Oil for the base end of a hydraulic cylinder arrives in a steel pipe that runs along the barrel, and has to turn down into the end cap. The cap offers a round flat seat, 36.3 mm across and 57 mm from the cylinder's axis, with a 12 mm hole in its middle. The pipe is 16 mm outside and 12 mm inside; its axis lies 76 mm from the cylinder's. The working pressure is 250 bar, with up to 325 trapped, and 90 l/min flows in, with up to 131 l/min coming back out. Stones may knock against it. We need 60 a year, made on a lathe and a mill, and both joints must be permanent and tight.

A bent pipe would stand exposed and need a wide radius, so a solid round block makes the corner. It is turned from S355, which welds to both cap and pipe, 36 mm in diameter to drop into the seat and 39 mm high.

A 12 mm hole rises from the foot and stops at 26 mm, which leaves a closed top 13 mm thick against knocks. The pipe's axis is 76 − 57 = 19 mm above the seat. There a socket of 16.3 mm, 8 mm deep, locates the pipe for welding, and a 10 mm hole joins it to the upright one. That step leaves the pipe a shoulder to butt on, but it is also the narrowest place: the returning 131 l/min passes at 28 m/s. The top edge has a 3 mm chamfer.

CAD program (build123d, mm):

```python
"""Cap boss. Upright and shut on top: an oilway up its foot, and a pipe socket toward -x.
The origin is the middle of its foot, on the cap's seat, 57 mm above the cylinder's axis; z points away from that axis."""

from build123d import *

WELD_PLAY = 0.3                     # of a boss or pipe in its seat
PORT_D = 36
PORT_H = 39
PORT_CHAMFER = 3
PORT_SEAT, PIPE_AXIS = 57, 76       # its spot face, and the feed pipe, above the cylinder's axis
OILWAY_D, CROSSWAY_D = 12, 10
PIPE_D = 16
PIPE_SOCKET = 8


def half_section(points):
    """A turned piece's section from (diameter, z) points."""
    with BuildSketch(Plane.XZ) as sketch:
        Polygon(*[(d / 2, z) for d, z in points], align=None)
    return sketch.sketch


UP = (Align.CENTER, Align.CENTER, Align.MIN)
CAP_BOSS_PROFILE = [(0, 0), (PORT_D, 0), (PORT_D, PORT_H - PORT_CHAMFER), (PORT_D - 2 * PORT_CHAMFER, PORT_H), (0, PORT_H)]
CAP_BOSS_AXIS = PIPE_AXIS - PORT_SEAT
OILWAY_OVER = OILWAY_D / 2 + 1      # an oilway runs so far past the axis of the one that it meets

with BuildPart() as boss:
    revolve(half_section(CAP_BOSS_PROFILE), Axis.Z)
    Cylinder(OILWAY_D / 2, CAP_BOSS_AXIS + OILWAY_OVER, align=UP, mode=Mode.SUBTRACT)
    with Locations(Plane((-PORT_D / 2, 0, CAP_BOSS_AXIS), z_dir=(-1, 0, 0))):
        CounterBoreHole(CROSSWAY_D / 2, (PIPE_D + WELD_PLAY) / 2, PIPE_SOCKET, PORT_D / 2)

result = boss.part
```
